- Makes a small round screen look like a full, wet eye.
- Datum: the lens's back plane, on the eye's axis.
- Screen: picture 18 mm across, 2.25 mm behind the datum, centred 0.8 mm off the axis. It must fill the window when seen from ahead, which is 12° off the axis, from the side away from that offset.
- Between lens and screen: a soft foam ring, 24.2 mm across with a 19.8 mm bore, 3 mm thick and squeezed to 2.25 mm. It stands on the screen's carrier and laps the screen's edge by 0.15 mm.
- Frame in front: window 22.4 mm across, with a holding land 3 mm above the datum; bore 27.9 mm.
- Support behind: a floor 0.2 mm below the datum, with an opening about 25.3 mm across, set 0.8 mm off the axis, to the same side as the screen, and broken by four gaps 6 to 7 mm wide.
- A thumb presses with 70 N; none of that may reach the screen.
- Nothing limits how far it stands out of the frame.
- 40,000 a year, handled by children indoors.

Filling a 22.4 mm window from an 18 mm picture takes a magnification of at least 1.25. A plano-convex dome of 14.5 mm radius, 8.2 mm thick in acrylic, gives 1 / (1 − (8.2/1.49 + 2.25) x 0.49/14.5) = 1.35, with some picture left over for the edge. The magnified picture appears 5.3 mm behind the land, so a view 12° off the axis shifts it by 1.1 mm; the screen's offset, 0.8 x 1.35 = 1.1 mm, centres it again.

The flat back keeps the tool simple: polished steel, parted at that plane. A section this thick sinks unless it is packed for a long time, so the rim is a full 3 mm deep and the gate enters through it. The gate is cut off at a flat 13.4 mm from the axis, which the frame hides.

The rim, 27.6 mm across, also carries the load. It is trapped under the frame's land, and a thumb moves it 0.2 mm until it stands on the floor, with 2.05 mm of air still over the screen. The foam ring, which holds the lens up against the land, gives by the same 0.2 mm and passes its slight push almost wholly to the carrier. The offset opening leaves little floor on one side, and none under the flat if that is turned there, so the 70 N push needs a test.

CAD program (FreeCAD, mm):

```python
"""Lens. A dome with a rim, trapped between bezel and pocket floor, so that a finger's push never reaches the glass.

The dome is packed through the whole depth of the rim; the gate is cut off at the flat.
Z runs along the eye's axis toward the viewer; Z = 0 lies 1.8 mm in front of the datum, the lens's back plane."""

import math
import FreeCAD as App
import Part
from FreeCAD import Vector

POCKET_FLOOR = -2
FOOT_Z = POCKET_FLOOR + 0.2  # bezel (the frame) and lens are pushed on to the floor as the bezel snaps in
WINDOW_D = 22.4
WINDOW_TOP = 1.8
WINDOW_LAND = 0.6
LENS_R, LENS_RIM_D, LENS_GATE_FLAT = 14.5, 27.6, 13.4  # magnifies 1.35 times
LENS_RIM_TOP = WINDOW_TOP - WINDOW_LAND

rim, dome_r = LENS_RIM_D / 2, WINDOW_D / 2 - 0.1
top = LENS_RIM_TOP + LENS_R - math.sqrt(LENS_R**2 - dome_r**2)
outline = Part.makePolygon([
    Vector(0, 0, top),
    Vector(0, 0, FOOT_Z),
    Vector(rim, 0, FOOT_Z),
    Vector(rim - 0.1, 0, LENS_RIM_TOP),
    Vector(dome_r, 0, LENS_RIM_TOP),
])
half = math.asin(dome_r / LENS_R) / 2
dome = Part.Arc(
    Vector(dome_r, 0, LENS_RIM_TOP),
    Vector(LENS_R * math.sin(half), 0, top - LENS_R + LENS_R * math.cos(half)),
    Vector(0, 0, top),
).toShape()
profile = Part.Face(Part.Wire(outline.Edges + [dome]))
lens = profile.revolve(Vector(0, 0, 0), Vector(0, 0, 1), 360)
gate = Part.makeBox(rim, 2 * LENS_RIM_D, top - FOOT_Z + 2, Vector(LENS_GATE_FLAT, -LENS_RIM_D, FOOT_Z - 1))
lens = lens.cut(gate)

result = lens
Part.show(result)
```
